Dust settles on the bare rod behind a gripper's air cylinder and would be drawn into its seal, so a guard is to travel with the rod. The datum is the cylinder's rear shoulder. From it a plain nose, 12 mm across, stands out 15 mm. The 6.35 mm rod passes through it and ends in 24 mm of 1/4-28 UNF thread, which begins 16.6 mm from the shoulder with the jaws closed and 34.1 mm with them open. The same thread must also hold two jam nuts, 4 mm thick each, and a 6 mm arm between them. The guard must never touch the nose or the shoulder; it carries no load but the nut's clamping. 100 a year.

Nose and guard can telescope, so I turn a cup from 11SMnPb30, in two chuckings, and blacken it. The bore is 12.75 mm, nearly 0.4 mm clear of the nose all round, and 15 mm deep. The outside is 14.5 mm.

Its solid end is tapped for 8 mm. With the two nuts and the arm that takes up 22 of the 24 mm of thread, so there is little room for more. Screwed on to 0.5 mm from the thread's start, the mouth stops 2.1 mm short of the shoulder with the jaws closed, and the nose stays as far from the cup's floor.

The rod travels 17.5 mm and the nose is only 15 mm long, so no cup of this kind covers everything. Fully open, 4.6 mm of rod shows.

The model, in FreeCAD:

```python
"""Tail sleeve. Screwed on the tail rod and locked by the arm's inner nut. It shields the rod, and slides over the rear nose as the jaws close.

The origin is the middle of its mouth, which stands 2.1 mm behind the cylinder's rear shoulder with the jaws closed; +z runs away from the cylinder.
"""

import FreeCAD as App
import Part
from FreeCAD import Vector

ROD_D = 6.35
LEAD, DEBURR = 0.3, 0.15  # lead-in at the bore's mouth; broken outer rims
SLEEVE_D = 14.5
SLEEVE_L = 23
SLEEVE_BORE, SLEEVE_DEPTH = 12.75, 15

sleeve = Part.makeCylinder(SLEEVE_D / 2, SLEEVE_L)
rims = [e for e in sleeve.Edges if isinstance(e.Curve, Part.Circle)]
sleeve = sleeve.makeChamfer(DEBURR, rims)
sleeve = sleeve.cut(Part.makeCylinder(ROD_D / 2, SLEEVE_L + 2, Vector(0, 0, -1)))
sleeve = sleeve.cut(Part.makeCylinder(SLEEVE_BORE / 2, SLEEVE_DEPTH))
# the 90 degree lead-in runs on past the bore's wall
sleeve = sleeve.cut(Part.makeCone(SLEEVE_BORE / 2 + LEAD, SLEEVE_BORE / 2 - LEAD, 2 * LEAD))

result = sleeve
Part.show(result)
```
